This gear turns a robot's forearm without play. A second, sprung gear rides on it and presses on the drive gear's opposite flanks. Distances count back from the spindle's end face.

- Spindle: 60 mm outside, six M5 threads on a 50 mm circle. A bearing's inner ring lies 11 mm ahead of the end face and must be clamped. A shim at its outer ring, peeled on assembly, leaves it 0.025 mm proud for preload.
- Drive gear: 30 teeth, module 2, from 0 to 16 mm, at 77.9 mm centres. Ratio 48:30.
- Sprung gear: 48 teeth, 62 mm bore, from 8 to 15.8 mm. Four springs, 6 × 15 mm, lie half in each gear on a 75 mm circle and give 26 N m. Four M4 shoulder screws between them keep it on.
- A lip seal for a 35 mm shaft runs at 23.5 to 30.5 mm. A 10.4 mm cable bundle passes through.
- Torque: 25 N m rated, 54 N m peak.
- 400 a year, in grease.

Half of the drive gear's width is left for this gear's own teeth, so they are only 8 mm wide. At the peak they carry the load and the springs' torque together: (54 + 26) / 0.048 = 1,670 N, or about 260 MPa at the root. That calls for hardened teeth, so I hob 16MnCr5, case-harden it, and grind the bore and both journals.

Behind the teeth a 62 mm journal carries the sprung gear. Behind that, a 35 mm hub reaches 33 mm back through the seal, with a 28 mm bore for the cables. In front, a 66 mm collar slips over the spindle's end and bears on the bearing ring.

The spring pockets are 15.5 mm long and 3.1 mm deep, which leaves 4.9 mm of web and, at their corners, 3 mm of rim under the teeth. Each pocket is shifted 1.4 mm to one side, so this gear bears on one end of each spring. The springs go in free and are wound up by turning the other gear.

The model, in build123d:

```python
"""Roll gear. The spindle's end face lies at z = 16 and z points ahead, so a distance back from that face is 16 - z. The split gear is the sprung one."""

import math
from collections import namedtuple
from build123d import *

X, Y, Z = Vector(1, 0, 0), Vector(0, 1, 0), Vector(0, 0, 1)
FACE_MILL = 63
PITCH = {3: 0.5, 4: 0.7, 5: 0.8, 6: 1, 8: 1.25, 10: 1.5, 12: 1.75, 16: 2}
CLEAR = {3: 3.4, 4: 4.5, 5: 5.5, 6: 6.6, 8: 9, 10: 11, 16: 18}
FOUR = (45, 135, 225, 315)
SIX = range(30, 390, 60)
MODULE = 2  # spur gears
ROLL_TEETH = 48
BACKLASH = 0.08


def seat(way, spot=(0, 0, 0), turn=0):
    """The place at spot whose z points along way."""
    return Location(Plane(origin=spot, x_dir=Y if abs(way.X) > 0.9 else X, z_dir=way)) * Rot(0, 0, turn)


def ring(way, centre, circle, angles):
    """Points of a bolt circle."""
    return [(seat(way, centre, angle) * Pos(circle / 2, 0, 0)).position for angle in angles]


def rounded(plane, points):
    """A closed sketch through points; a third number rounds that corner."""
    with BuildSketch() as outline:
        with BuildLine():
            Polyline(*[point[:2] for point in points], close=True)
        make_face()
        for u, v, radius in (point for point in points if len(point) == 3):
            fillet(outline.vertices().sort_by_distance((u, v, 0))[0], radius)
    return plane * outline.face()


def chamfered(points):
    """The corners of a turned profile (radius, z); a third number chamfers that corner."""
    corners = []
    for k, point in enumerate(points):
        here = Vector(*point[:2])
        if len(point) == 3:
            corners += [tuple(here + (Vector(*points[n % len(points)][:2]) - here).normalized() * point[2])[:2] for n in (k - 1, k + 1)]
        else:
            corners.append(point)
    return corners


def spun(points, way=Z, centre=(0, 0, 0)):
    """A body of revolution about way, from (radius, height) points as for rounded()."""
    with BuildPart() as body:
        revolve(rounded(Plane.XZ, points), axis=Axis.Z)
    return body.part.moved(seat(way, centre))


def oblong(plane, u0, u1, v0, v1, radius):
    return rounded(plane, [(u0, v0, radius), (u1, v0, radius), (u1, v1, radius), (u0, v1, radius)])


Cut = namedtuple("Cut", "kind way spots d depth above cored lead size", defaults=(0, 0, 0, None))


def flat(way, centre, width, height, above, cutter=FACE_MILL):
    """A milled flat, pocket or window with its floor at centre."""
    return Cut("flat", way, [Vector(centre)], cutter, 0, above, size=(width, height))


def drilled(way, spots, d, depth):
    return Cut("drill", way, [Vector(s) for s in spots], d, depth)


def tapped(way, spots, d, depth, pitch=None):
    return Cut("tap", way, [Vector(s) for s in spots], d, depth, size=pitch or PITCH[d])


def tap_drill(cut):
    """Diameter and depth of the hole under a thread."""
    return math.ceil(round(cut.d - cut.size, 2) * 10) / 10, cut.depth + 2.5 * cut.size


def machine(cuts):
    """Cuts these features into the part that is being built."""
    for cut in cuts:
        r = cut.d / 2
        if cut.kind == "flat":
            w, h = cut.size
            extrude(oblong(Plane(seat(cut.way, cut.spots[0])), -w / 2, w / 2, -h / 2, h / 2, r), amount=cut.above, dir=cut.way, mode=Mode.SUBTRACT)
            continue
        top = cut.above or (0.5 if cut.kind in ("drill", "tap", "ream") else 0)
        mouth = [(r + cut.lead, 0), (r, -cut.lead)] if cut.lead else [(r, top)]
        floor = [(r, -cut.depth), (0, -cut.depth)]
        if cut.kind == "tap":
            core, deep = tap_drill(cut)
            floor = [(r, -cut.depth), (core / 2, -cut.depth), (core / 2, -deep), (0, -deep)]
        island = cut.size / 2 if cut.kind == "recess" and cut.size else 0
        hole = spun([(island, top), *mouth, *floor[:-1], (island, floor[-1][1])])
        with Locations(*[seat(cut.way, spot) for spot in cut.spots]):
            add(hole, mode=Mode.SUBTRACT)


BULKHEAD_BACK = 30
PLAY = 0.02
NOSE_BACK = 76
ROLL_GEAR_X = 49
ROLL_FACE = 16
SPINDLE_CIRCLE = 50


def turned(profile, cuts=()):
    with BuildPart() as part:
        revolve(rounded(Plane.XZ, chamfered(profile)), axis=Axis.Z)
        machine(cuts)
    return part.part


def tip(teeth):
    return MODULE * (teeth + 2) / 2


SEAL_HUB, SEAL_HUB_BORE, SEAL_HUB_L = 35, 28, ROLL_GEAR_X - BULKHEAD_BACK - 2  # it carries the cables through the lip seal, which sits in the wall behind this gear
SPLIT_Z = ROLL_FACE / 2
SPLIT_BORE = 62
SPRING_D = 6
SPRING_FREE = 15
SPRING_CIRCLE = 75
SPRING_ANGLES = range(0, 360, 90)
POCKET_L, POCKET_W, POCKET_DEPTH, POCKET_SHIFT = SPRING_FREE + 0.5, 8.5, SPRING_D / 2 + 0.1, 1.4  # the springs are laid in free, and the split gear is turned until its screws enter
KEEPER_THREAD = 4


def spring_pockets(way, side):
    """Each spring lies half in one gear and half in the other; their pockets are shifted to opposite sides, so that each gear bears one of its ends."""
    middle = Pos(SPRING_CIRCLE / 2, side * POCKET_SHIFT, SPLIT_Z - way.Z * POCKET_DEPTH)
    return [flat(way, (Rot(0, 0, angle) * middle).position, *((POCKET_L, POCKET_W) if angle % 180 else (POCKET_W, POCKET_L)), POCKET_DEPTH, 3.175) for angle in SPRING_ANGLES]


ROLL_GEAR = [(SEAL_HUB_BORE / 2, -SEAL_HUB_L, 0.5), (SEAL_HUB / 2, -SEAL_HUB_L, 1), (SEAL_HUB / 2, 0), (SPLIT_BORE / 2 - PLAY, 0, 0.5), (SPLIT_BORE / 2 - PLAY, SPLIT_Z), (tip(ROLL_TEETH), SPLIT_Z, 0.5),
             (tip(ROLL_TEETH), ROLL_FACE, 0.5), (33, ROLL_FACE), (33, NOSE_BACK - ROLL_GEAR_X, 0.3), (30, NOSE_BACK - ROLL_GEAR_X, 0.5), (30, ROLL_FACE), (SEAL_HUB_BORE / 2, ROLL_FACE, 1)]
ROLL_GEAR_CUTS = [drilled(-Z, ring(Z, (0, 0, 0), SPINDLE_CIRCLE, SIX), CLEAR[5], ROLL_FACE + 1), *spring_pockets(-Z, 1),
                  tapped(-Z, ring(Z, (0, 0, SPLIT_Z), SPRING_CIRCLE, FOUR), KEEPER_THREAD, ROLL_FACE - SPLIT_Z + 1.5)]


def half_tooth(module, teeth, radius, backlash):
    """Half the angle that a 20 degree involute tooth takes at that radius."""
    pressure = math.radians(20)
    base = module * teeth / 2 * math.cos(pressure)
    here = math.acos(min(base / radius, 1))
    return (math.pi / 2 - backlash / module) / teeth + math.tan(pressure) - pressure - math.tan(here) + here


profile = ROLL_GEAR
teeth = ROLL_TEETH
face = ROLL_FACE
cuts = ROLL_GEAR_CUTS

pitch = MODULE * teeth / 2
flank = [(r, math.pi / teeth - half_tooth(MODULE, teeth, r, BACKLASH)) for r in (pitch + f * MODULE for f in (-0.9, -0.45, 0, 0.5, 1.1))]
points = [(r * math.cos(a), r * math.sin(a)) for r, a in flank]
root = (pitch - 1.25 * MODULE, 0.12 * MODULE)
with BuildSketch() as gap:
    with BuildLine():
        for side in (1, -1):
            Spline([(x, side * y) for x, y in points])
            RadiusArc((root[0], side * root[1]), (points[0][0], side * points[0][1]), side * 0.5 * MODULE)
        Line(root, (root[0], -root[1]))
        Line(points[-1], (points[-1][0], -points[-1][1]))
    make_face()
with BuildPart() as gear:
    add(turned(profile, cuts))
    with BuildSketch():
        with PolarLocations(0, teeth, start_angle=180 / teeth):
            add(gap.sketch)
    extrude(amount=face, mode=Mode.SUBTRACT)

result = gear.part
```
